Two silicone O-rings, 49 mm bore and 5 mm cord, seal each end of a quartz tube of 50 ±0.5 mm, and this piece sits between them and passes the clamping force from one to the other. With the fitting closed, the rings' middles lie 5 mm above and below the datum, in a housing of 60.4 mm bore; on each ring's far side a 45 degree cone runs from 4.1 mm off the ring's middle, at 51.2 mm bore, to 1 mm off it. The rings must be squeezed evenly onto the tube, enough for 0.013 mbar, and the tube must pass through this piece without touching it; 600 are needed a year.

To squeeze each ring evenly, the spacer has to mirror the cones on the far sides. It is a ring with a 45 degree cone at each end, turned from 304 so that both cones share the bore's axis.

The paired cones meet at a radius of 29.7. A 5 mm cord touching both needs 2.5 × (1 + √2) = 6.04 mm below that point, and a 50 mm tube leaves 4.7. That is a squeeze of 22%. It falls to 18% on a 49.5 tube and rises to 26% on 50.5.

The bore is 51.2, so the largest tube still passes with 0.35 mm a side. The outside is 60.2, which lets the spacer slide in its housing with 0.1 mm a side. It is 8 mm long at the outside and 1.8 mm at the bore. The flat ends stop 1 mm from each ring's middle, so they never meet the parts beyond. Both ends are alike, so it can't go in the wrong way round.

The part in FreeCAD (millimetres):

```python
"""Seal spacer. The bore's axis is z; the datum, midway between the rings, lies at z = 21.5."""

import FreeCAD as App
import Part
from FreeCAD import Vector

COUPLING_BORE, SEAL_BORE = 51.2, 60.4  # quick coupling for a furnace tube of 50 +-0.5; the rings lie free until the screws are tight
ORINGS = (16.5, 26.5)
WEDGE_IN, WEDGE_OUT = 4.1, 1  # half widths of a gland, whose 45 degree cones squeeze the ring by 22% and which it fills to 80%


def outline(points):
    """A face through corner points, which are radius and height of a turned piece."""
    corners = [Vector(r, 0, z) for r, z in points]
    return Part.Face(Part.makePolygon(corners + corners[:1]))


def wedge(ring, way, outside):
    """One cone of the gland round an O-ring, from the bore outward."""
    bore = COUPLING_BORE / 2
    return [(bore, ring + way * WEDGE_IN), (bore + WEDGE_IN - WEDGE_OUT, ring + way * WEDGE_OUT), (outside, ring + way * WEDGE_OUT)]


outside = SEAL_BORE / 2 - 0.1
profile = outline(wedge(ORINGS[0], 1, outside) + wedge(ORINGS[1], -1, outside)[::-1])
spacer = profile.revolve(Vector(0, 0, 0), Vector(0, 0, 1), 360)

result = spacer
Part.show(result)
```
